We need a support for an electrical junction box, 20 a year. It stands on two parallel steel rails, each 30 mm wide, with their centre lines 280 mm apart. Heights count from the rails' tops.

The box hangs between the rails with its lid down. It measures 200 mm across, 120 mm along the rails and 62 mm deep, and weighs about 1 kg with its cables. Four M4 screws come from inside it through its back, on a pattern 180 mm across by 60 mm along, and stand out 5.8 mm. The lid's screw heads add 3.1 mm below. A closing sheet lies 31 mm under the rails' tops, and the box must stay clear of it. Nothing limits the room above. The place is sheltered but can be damp.

A box that hangs by its back wants a flat plate above it and a leg down to each rail. One strip folded twice gives all three, so this is a laser-cut channel in S235 with no welds of its own.

The box's back must lie at least 62 + 3.1 − 31 = 34.1 mm above the rails. I put the plate's underside at 39.7 mm, which leaves 5.6 mm between the screw heads and the sheet. The legs come down near the middle of each rail, with room for a weld on both sides.

For 1 kg a thinner sheet would be stiff enough. The thread decides: 4 mm gives an M4 screw more than five turns, so no nuts are needed above. The strip is 80 mm wide, 10 mm past the screws at each edge. Three 50 mm windows between the screws take out 185 g.

The part in build123d (millimetres):

```python
"""Box bridge."""

from build123d import *

SIDES = (1, -1)  # left, right
NOD_Z = 400
TUBE = 30
BRACKET = 4
FLOOR_Z = 275  # the rails' underside, above the ground
RAIL_TOP = FLOOR_Z + TUBE
LADDER_W = 310
RAIL_X = (LADDER_W - TUBE) / 2
PILLOW_H = 33.3
YOKE_TOP = NOD_Z - PILLOW_H
CRANK_T = 10
CRANK_Z = 12
ROD_ENDS = {10: (14, 10.5, 26, 19.05, 43, 20, 15, 17, 6.5), 8: (12, 9, 22, 15.88, 36, 16, 12.5, 14, 5), 5: (8, 6, 16, 11.11, 27, 11, 9, 9, 4)}
THIN_NUTS = {10: (16, 5), 8: (13, 4), 5: (8, 2.5)}  # across flats, height
ROD_PLANE = CRANK_Z + CRANK_T + THIN_NUTS[8][1] + ROD_ENDS[8][0] / 2  # from the seat of a motor that stands on the same rails to its pushrod
BOX_WINDOW = 50
BOX_WINDOW_PITCH = 58
BOX_FIXINGS = (180, 60)


def folded(inside, thickness, radius, width):
    """A strip along x, folded square at the x, z corners of its underside; it is centred on y = 0."""
    ways = [Vector(b[0] - a[0], b[1] - a[1]).normalized() for a, b in zip(inside, inside[1:])]
    lefts = [Vector(-w.Y, w.X) for w in ways]
    outside = [Vector(p) + n * thickness for p, n in zip(inside, [lefts[0], *(a + b for a, b in zip(lefts, lefts[1:])), lefts[-1]])]
    with BuildPart() as strip:
        with BuildSketch(Plane.XZ) as section:
            Polygon(*inside[::-1], *(tuple(p)[:2] for p in outside), align=None)
            for under, over, a, b in zip(inside[1:], outside[1:], ways, ways[1:]):
                for corner, inner in ((Vector(under), a.cross(b).Z < 0), (over, a.cross(b).Z > 0)):
                    fillet(section.vertices().sort_by_distance(corner)[0], radius if inner else radius + thickness)
        extrude(amount=width / 2, both=True)
    return strip.part


def pierce(holes):
    """What those holes take out of a plate that lies square to z."""
    return [Pos(centre) * Solid.make_cylinder(d / 2, 40, Plane.XY.offset(-20)) for centre, d, _ in holes]


TURN_FACE = YOKE_TOP + THIN_NUTS[8][1] + ROD_ENDS[8][0] / 2 - ROD_PLANE  # the plate's underside above the ground, level with that motor's seat
BRIDGE_H = TURN_FACE - RAIL_TOP
BOX_BRIDGE_HOLES = [*(((x * BOX_FIXINGS[0] / 2, y * BOX_FIXINGS[1] / 2, BRIDGE_H), 4, True) for x in SIDES for y in SIDES),
                    *(((k * BOX_WINDOW_PITCH, 0, BRIDGE_H), BOX_WINDOW, False) for k in (-1, 0, 1))]
length = BOX_FIXINGS[1] + 20
holes = BOX_BRIDGE_HOLES

with BuildPart() as plate:
    add(folded([(-RAIL_X, 0), (-RAIL_X, BRIDGE_H), (RAIL_X, BRIDGE_H), (RAIL_X, 0)], BRACKET, BRACKET, length))
    add(pierce(holes), mode=Mode.SUBTRACT)

result = plate.part
```
